This is the front centre panel of a beach robot's body. Datum: x from the centreline, y rearward from the front plane, z from the ground.

- Corner panels adjoin at x = ±318 with rearward flanges, bolted with M6 at y 21, z 425 and 565. They crease at z 400 and lean back below, to x ±312, y 41, z 354.
- The hood's foam seal needs a flat seat at z 584, from y 5 to 13 and x -316 to 316.
- Fit four push buttons (22.3 mm holes) at z 498, x ±50 and ±150; a lamp (8.2 mm) at x 50, z 530; and two M4 cable mounts at x ±300, z 498.
- The lifted pickup's guard rises to a line from y -40, z 375 through y 3, z 370 to y 47, z 341. Don't touch it.

Buttons get 100 N pushes. Sun and salt; 60 a year.

Sixty panels a year don't pay for a mould, so this one is laser cut and folded from 2.5 mm aluminium 5052-H32, which bends well and stands salt air.

Below z 400 the face folds back to y 41 at z 354, in line with its neighbours. A panel that ran straight down would hit the lifted guard, which crosses the front plane at about z 370. Folded back, the lower edge clears it by about 7 mm.

The sides have 34 mm flanges with 6.6 mm holes for the M6 bolts. The top has a 30 mm ledge, whose flat begins at y 5, just where the seal does. The flat runs to x ±316, as far as the seal: a ledge that stopped at x ±309, 9 mm short of the corners, would let the last 7 mm of the seal at each end hang free. Its bend ends sooner, at x ±310.5, clear of the sides' bends. The side flanges do stop 9 mm short of the corners to leave the bends free.

With its edges stiffened this way, the 184 mm high face gives only about 0.6 mm under a 100 N push.

CAD program (FreeCAD, mm):

```python
"""Nose panel."""

import FreeCAD as App
import Part
from FreeCAD import Vector
from math import atan2, degrees, tan

SIDES = (-1, 1)
X, Y, Z = Vector(1, 0, 0), Vector(0, 1, 0), Vector(0, 0, 1)
CLEAR = {3: 3.4, 4: 4.5, 5: 5.5, 6: 6.6, 8: 9, 10: 11, 12: 13.5}  # ISO 273
SKIN = 2.5
HALF = 650
NOSE = 318
SWEEP = 95
SILL, CREASE, TUCK = 354, 400, 41
BROW = 607
RIM = 20
SEAM = 3
LEDGE = 30
NOSE_TOP = BROW - RIM - SEAM
BUTTON_Z = 498
BUTTON_PITCH = 100
BUTTON_HOLE = 22.3  # IEC 60947-5-1
PILOT_UP, MOUNT_SCREW_X = 32, 300
NOSE_BOLT_Y = 21
NOSE_BOLT_Z = (425, 565)


def drill(points, d, depth, way):
    """Cylinders that run from each point along way, to cut holes."""
    return [Part.makeCylinder(d / 2, depth, p, way) for p in points]


def normal(face):
    return sum((a.cross(b) for a, b in zip(face, face[1:] + face[:1])), Vector()).normalize()


def facet(points, out):
    """A flat face of a folded piece, by its sharp outside corners; out is the side that shows."""
    points = [Vector(p) for p in points]
    return points if normal(points).dot(out) > 0 else points[::-1]


def lip(a, b, reach, out, trim=(0, 0)):
    """A flange on the edge a-b, shortened at its two ends by trim."""
    way = (b - a).normalize()
    a, b = a + way * trim[0], b - way * trim[1]
    return facet([a, b, b + reach, a + reach], out)


def shared(face, k, other):
    """The edge of other that lies along edge k of face, if there is one."""
    a, b = face[k], face[(k + 1) % len(face)]
    way = (b - a).normalize()
    for j, (p, q) in enumerate(zip(other, other[1:] + other[:1])):
        ends = sorted((v - a).dot(way) for v in (p, q))
        if max((v - a).cross(way).Length for v in (p, q)) < 1e-4 and min(ends[1], (b - a).Length) - max(ends[0], 0) > 1:
            return j
    return None


def meets(face, other):
    """Whether two faces share an edge."""
    return any(shared(face, k, other) is not None for k in range(len(face)))


def polygon(points):
    return Part.Face(Part.makePolygon([*points, points[0]]))


def fold(faces, t, beside=(), gap=0.3):
    """Sheet metal behind the faces. Each is bent from the first one that it meets; its other shared edges, and those along the faces beside, are cut back to leave a narrow gap.
    Bends have an inside radius of t."""
    normals = [normal(f) for f in [*faces, *beside]]
    back, bends = [[0] * len(f) for f in faces], {}
    for i, face in enumerate(faces):
        for k in range(len(face)):
            for n, other in enumerate([*faces, *beside]):
                if n == i:
                    continue
                j = shared(face, k, other)
                if j is None:
                    continue
                way = (face[(k + 1) % len(face)] - face[k]).normalize()
                angle = atan2(normals[i].cross(normals[n]).dot(way), normals[i].dot(normals[n]))
                bent = False
                if n < len(faces):
                    last = max(i, n)
                    first = min(m for m, f in enumerate(faces) if m != last and meets(faces[last], f))
                    bent = first == min(i, n)
                if bent:
                    back[i][k] = (t + t * (angle > 0)) * tan(abs(angle) / 2)
                else:
                    back[i][k] = t * tan(abs(angle) / 2) + gap
                if bent and i < n:
                    bends[i, k, n, j] = way, angle

    flats = []
    for face, n, setback in zip(faces, normals, back):
        inward = [n.cross(b - a).normalize() for a, b in zip(face, face[1:] + face[:1])]
        flat = []
        for k, p in enumerate(face):
            u, v = inward[k - 1], inward[k]
            c = u.dot(v)
            du = (setback[k - 1] - c * setback[k]) / (1 - c * c)
            dv = (setback[k] - c * setback[k - 1]) / (1 - c * c)
            flat.append(p + u * du + v * dv)
        flats.append(flat)
    solids = [polygon(flat).extrude(n * -t) for flat, n in zip(flats, normals)]

    for (i, k, n, j), (way, angle) in bends.items():
        start, ends = flats[i][k], []
        for m, e in ((i, k), (n, j)):
            size = len(faces[m])
            relief = [t * any((m, (e + d) % size) in (b[:2], b[2:]) for b in bends) for d in SIDES]
            p, q = ((flats[m][(e + d) % size] - start).dot(way) for d in (0, 1))
            ends.append((p + relief[0], q - relief[1]) if p < q else (q + relief[1], p - relief[0]))
        a = start + way * max(e[0] for e in ends)
        b = start + way * min(e[1] for e in ends)
        deep = normals[i] * -t
        centre = start + normals[i] * (-2 * t if angle > 0 else t)
        axis = way if angle > 0 else way * -1
        solids.append(polygon([a, b, b + deep, a + deep]).revolve(centre, axis, degrees(abs(angle))))
    return solids[0].fuse(solids[1:], 1e-5).removeSplitter()


CORNER = Vector(HALF - NOSE, SWEEP, 0).normalize()
CORNER_OUT = Vector(CORNER.y, -CORNER.x, 0)


def handed(s, v):
    return Vector(s * v.x, v.y, v.z)


def tucked(point, a, b):
    """The lower edge of the shell, under the corner between two outward directions."""
    return Vector(*point, SILL) - (a + b) * (TUCK / (1 + a.dot(b)))


BUTTONS = [Vector((k - 1.5) * BUTTON_PITCH, 0, BUTTON_Z) for k in range(4)]
PILOT = BUTTONS[2] + Z * PILOT_UP
MOUNT_SCREWS = [Vector(s * MOUNT_SCREW_X, 0, BUTTON_Z) for s in SIDES]
NOSE_FOOT, WING_FOOT = tucked((NOSE, 0), Y * -1, CORNER_OUT), tucked((HALF, SWEEP), CORNER_OUT, X)
NOSE_CHIN = facet([(-NOSE, 0, CREASE), (NOSE, 0, CREASE), NOSE_FOOT, handed(-1, NOSE_FOOT)], Y * -1)
WING_CHIN = facet([(NOSE, 0, CREASE), (HALF, SWEEP, CREASE), WING_FOOT, NOSE_FOOT], CORNER_OUT)


def make_nose_panel():
    """The ledge's flat runs on past the ends of its bend, to carry the whole seal."""
    face = [Vector(s * NOSE, 0, z) for s, z in ((-1, CREASE), (1, CREASE), (1, NOSE_TOP), (-1, NOSE_TOP))]
    panel = fold(
        [
            facet(face, Y * -1),
            NOSE_CHIN,
            lip(face[2], face[3], Y * LEDGE, Z, (2, 2)),
            lip(face[1], face[2], Y * 34, X, (9, 9)),
            lip(face[3], face[0], Y * 34, X * -1, (9, 9)),
        ],
        SKIN,
        beside=[WING_CHIN, facet([handed(-1, p) for p in WING_CHIN], Y * -1)],
    )
    holes = drill(BUTTONS, BUTTON_HOLE, SKIN, Y)
    holes += drill([PILOT], 8.2, SKIN, Y)
    holes += drill(MOUNT_SCREWS, CLEAR[4], SKIN, Y)
    for s in SIDES:
        nose_bolts = [Vector(s * NOSE, NOSE_BOLT_Y, z) for z in NOSE_BOLT_Z]
        holes += drill(nose_bolts, CLEAR[6], SKIN, X * -s)
    return panel.cut(holes)


result = make_nose_panel()
Part.show(result)
```
